- Brings air into the first bellows of a finger drive and anchors that bellows at the knuckle.
- 100,000 a year, worn on the back of the hand.
- Datum: the middle of the jaws of the holder that carries the part, on the axis of their bore; y points to the fingertip, z away from the hand.
- Holder: jaws 3.7 mm long, 9.5 mm bore, open upward through an 8 mm mouth, with hooks facing down 0.9 mm above the axis.
- Ahead: a bellows whose folds begin at y 6.5. Its neck is 3.5 mm long, 11.2 mm bore, 0.8 mm wall, with a 0.35 mm bead 1.9 mm before the folds and a clamp ring of 12.6 mm bore. A stop 8.4 mm across stands inside it at y 20 when the finger is straight.
- Behind: a silicone tube, 4 mm bore and 7 mm outside, whose end lies at y −3. The next fitting's nipple fills the tube from y −15.5 to −9.5.
- Air at −45 to +85 kPa; the bellows pushes back with 15 N.

The two ends need different fits: a wide spigot for the bellows and a slim barb for the tube. One ABS moulding does both, split lengthwise so that barb, groove and bead all release. A core pin from each end meets in the middle.

Toward the tube, a 6 mm nipple has a 4.5 mm shank and a 5 mm barb, which stretch the 4 mm bore. It ends at y −9, clear of the next fitting. Its passage is 2.4 mm at the datum and opens slightly toward the tip for draft.

Toward the finger, the 11.4 mm spigot leaves 0.6 mm under the clamp ring, so the neck's wall is squeezed by a quarter. A hollow 9 mm guide goes on to y 20, keeps the folds from buckling and meets the stop there. A notch in its tip lets air out when the two touch.

The 15 N thrust goes through a flange into the holder's jaws. These sit in a 4 mm wide groove, where two ledges catch the hooks.

CAD program (FreeCAD, mm):

```python
"""Inlet seat."""

import math
import FreeCAD as App
import Part
from FreeCAD import Vector

NECK_D, NECK, NECK_WALL = 12.8, 3.5, 0.8  # the bellows' neck: outside diameter, length and wall
BELLOWS = 27
BEAD = [(0, -2.7), (0.35, -1.9), (0, -1.1)]  # (rise, y from the first fold): a ring is shut in between this bead of the neck and the fold
NECK_STRETCH = 0.2
NECK_BARB = 0.2
BAND_D, BAND, GROOVE_D, GROOVE = 12.8, 6, 9.4, 4  # the middle of the seat, with the groove for the holder's jaws
GUIDE_D, GUIDE_TAPER, GUIDE_NOTCH, COLLAR_BORE = 9, 0.6, (2, 1.2), 5.4  # the hollow guides inside the folds
LEDGE, LEDGE_FLATS = 0.8, 7.6  # the holder's hooks catch 0.6 deep on two ledges in the groove, which also keep the seat from turning
GAP = 2 * NECK + BAND  # from one bellows' folds to the next one's
DRAFT = 0.6
FEED = dict(outside=7, bore=4, shank=4.5, barb=5, passage=2.4, nipple=6)  # 4 x 7 tube and the nipples that take it


def tan(angle):
    return math.tan(math.radians(angle))


def turned_part(profile):
    """A solid of revolution about y, from (radius, y) corners."""
    points = [Vector(r, y, 0) for r, y in profile]
    face = Part.Face(Part.makePolygon(points + points[:1]))
    return face.revolve(Vector(0, 0, 0), Vector(0, 1, 0), 360)


def nipple(hose, root):
    """The outside of a barbed nipple, from its tip back to its root at y = root; it points to -y."""
    tip = root - hose["nipple"]
    middle = tip + hose["nipple"] / 2
    return [(hose["shank"] / 2 - 0.1, tip), (hose["barb"] / 2, middle), (hose["shank"] / 2, middle + 0.3), (hose["shank"] / 2, root)]


FIRST_FOLD = GAP / 2  # from the middle of a band
SPIGOT_END = FIRST_FOLD + 1.2


def band_half():
    """Groove, flange and the spigot for a bellows' neck, from the middle of a band; the neck's ring lies between its bead and its barb."""
    radius = (NECK_D + NECK_STRETCH) / 2 - NECK_WALL
    barb = radius + NECK_BARB / 2
    return [(GROOVE_D / 2, 0), (GROOVE_D / 2, GROOVE / 2), (BAND_D / 2, GROOVE / 2 + 0.05), (BAND_D / 2, BAND / 2 - 0.05), (radius, BAND / 2),
            *[(radius + rise, FIRST_FOLD + y) for rise, y in BEAD], (radius, FIRST_FOLD), (barb, FIRST_FOLD + 0.15), (barb, FIRST_FOLD + 0.35), (radius - 0.5, SPIGOT_END)]


def guide_bore(reach):
    """The bore of a spigot and its guide, drafted from the middle of the band."""
    end = FIRST_FOLD + reach
    return [(COLLAR_BORE / 2 + end * tan(DRAFT), end), (COLLAR_BORE / 2, 0)]


def guided_half(reach):
    """The half toward the finger. Its guide reaches so far into the folds, up to the joint: it keeps them from buckling, and when the finger is straight
    it butts on the guide that comes from the other end, so that suction can't bend the joint backward. Air passes the notch in its tip."""
    end, tip = FIRST_FOLD + reach, (GUIDE_D - GUIDE_TAPER) / 2
    body = turned_part([*band_half(), (GUIDE_D / 2, SPIGOT_END + 0.1), (tip, end - 0.8), (tip - 0.3, end), *guide_bore(reach)])
    width, depth = GUIDE_NOTCH
    notch = Part.makeBox(2 * GUIDE_D, 2 * depth, width, Vector(-GUIDE_D, end - depth, -width / 2))
    notch = notch.makeFillet(0.5, [e for e in notch.Edges if e.Length > GUIDE_D])
    return body.cut(notch)


def with_ledges(*bodies):
    """The seat, with the two ledges in its groove."""
    piece = bodies[0].multiFuse(list(bodies[1:])).removeSplitter()
    for side in (-1, 1):
        x = side * (LEDGE_FLATS + GROOVE_D) / 2
        piece = piece.cut(Part.makeBox(GROOVE_D, GROOVE, GROOVE_D, Vector(x - GROOVE_D / 2, -GROOVE / 2, LEDGE)))
    return piece.removeSplitter()


def inlet_bore():
    end = -BAND / 2 - FEED["nipple"]
    return [(FEED["passage"] / 2, 0), (FEED["passage"] / 2 - end * tan(DRAFT), end)]


flange = [(r, -y) for r, y in band_half()[3::-1]]

result = with_ledges(turned_part([*nipple(FEED, -BAND / 2), *flange, *inlet_bore()]), guided_half(BELLOWS / 2))
Part.show(result)
```
